- Enclose the chain wheel at the foot of a field robot's hollow wheel strut, 208 mm above the ground.
- Datum: the axle's axis on the strut wall's flat face. y runs to the robot's rear, z up, depth away from the wall.
- Wall plate: y -95 to 66, down to z -53, with holes for M5 screws at (-86, 44), (-86, -44) and (57, -45).
- Chain wheel with chain: 46.6 mm radius; the axle's head reaches 34 mm deep. The chain leaves upward.
- Two strut cheeks, at y ±52 to ±60, come down to z -26. They reach 42 mm deep at z 53.5 and taper to 8 mm at their ends.
- The strut's skin ends at z 54, with its outer face 48 mm deep.
- Crop passes alongside: at most 60 mm deep.
- Mud, stones and water; water mustn't stand round the chain wheel.
- Twenty a year.

The block is a deep cup, closed toward the crop and open toward the wall and the strut. I mill it from a 6061-T6 block, as all its pockets open to one face. At twenty a year a casting pattern wouldn't pay.

It is 48 mm deep, flush with the strut's skin, so nothing catches stems. The pockets go 44 mm deep and leave a 4 mm floor. The cheeks reach 42 mm, so they clear it by about 2 mm.

The chain's pocket has a radius of 49 mm, 2.4 mm outside the chain, and runs out through the top. Slots beside it take the cheeks, with 0.5 mm outside each. Below the chain 4 mm of wall remains.

Toward the front, a separate 24 × 66 mm pocket takes out metal that does no work. The corners stay solid for three M5 threads. A 4 mm hole at the lowest point drains the chain's pocket. It doesn't drain the cheeks' slots: their rounded ends go down to z -37 and spill into the chain's pocket only at z -29.5, so with that hole alone each would hold water about 7 mm deep beside the chain wheel. Each slot therefore has a 4 mm drain of its own, drilled 17 mm up from the underside at y ±49.5, 24 mm from the wall.

The model, in CadQuery:

```python
"""Left axle block. The program's x is the brief's y (to the rear), its y is the brief's z (up), and depth from the wall runs along -z."""

import cadquery as cq

TYRE_D = 416
AXLE_Z = TYRE_D / 2
POD_HALF = 62
WALL_T = 10
STRUT_HALF = 60
STRUT_U = -120
WALL_U = -POD_HALF - WALL_T
BLOCK_NOSE, BLOCK_REAR, BLOCK_DOWN, BLOCK_UP = -95, 66, 53, 54
BLOCK_POCKET_R, BLOCK_FLOOR, BLOCK_HOLLOW, BLOCK_HOLLOW_Y, BLOCK_SLOT = 49, 4, (24, 66, 9), -78, 22
BLOCK_SCREWS = [(-86, 44), (-86, -44), (57, -45)]
CHEEK_TOE = (8, AXLE_Z - 26)
DRAIN = 4
PITCH = {3: 0.5, 4: 0.7, 5: 0.8, 6: 1, 8: 1.25, 10: 1.5, 16: 2}
TAP_DEPTH = {4: 9, 5: 10, 6: 14, 8: 20}


def tapped(body, d, places):
    """Blind threads, drilled three pitches deeper."""
    depth = TAP_DEPTH[d]
    return (
        body.pushPoints(places).hole(d, depth)
        .pushPoints(places).hole(d - PITCH[d], depth + 3 * PITCH[d])
    )


def block_pockets(body, depth):
    """The chain wheel's room and a slot for each cheek, open toward the strut, and a lightening pocket."""
    r, mouth, toe = BLOCK_POCKET_R, BLOCK_UP + 12, CHEEK_TOE[1] - AXLE_Z
    length, width, corner = BLOCK_HOLLOW
    hollow = (
        cq.Workplane("XY")
        .center(BLOCK_HOLLOW_Y, 0)
        .rect(length, width)
        .extrude(-depth)
        .edges("|Z")
        .fillet(corner)
    )
    return (
        body.circle(r).cutBlind(-depth)
        .moveTo(0, mouth / 2).rect(2 * r, mouth).cutBlind(-depth)
        .pushPoints([(s * slot_y, (BLOCK_UP + toe) / 2) for s in (-1, 1)])
        .slot2D(BLOCK_UP - toe + BLOCK_SLOT, BLOCK_SLOT, 90)
        .cutBlind(-depth)
        .cut(hollow)
    )


thick = WALL_U - STRUT_U
slot_y, slot_down = STRUT_HALF + 0.5 - BLOCK_SLOT / 2, AXLE_Z - CHEEK_TOE[1] + BLOCK_SLOT / 2

block = (
    cq.Workplane("XY", origin=(BLOCK_NOSE, -BLOCK_DOWN, -thick))
    .box(BLOCK_REAR - BLOCK_NOSE, BLOCK_UP - 0.5 + BLOCK_DOWN, thick, centered=False)
    .edges("|Z and (<X or <Y)")
    .fillet(4)
    .copyWorkplane(cq.Workplane("XY"))
)
block = block_pockets(block, thick - BLOCK_FLOOR)
block = tapped(block, 5, BLOCK_SCREWS)

block = (
    block.copyWorkplane(cq.Workplane("XZ", origin=(0, -BLOCK_DOWN, -thick / 2)))
    .pushPoints([(0, 0)])
    .hole(DRAIN, BLOCK_DOWN - BLOCK_POCKET_R + 1)  # drain
    .pushPoints([(s * slot_y, 0) for s in (-1, 1)])
    .hole(DRAIN, BLOCK_DOWN - slot_down + 1)  # a drain for each cheek's slot
)

result = block
```
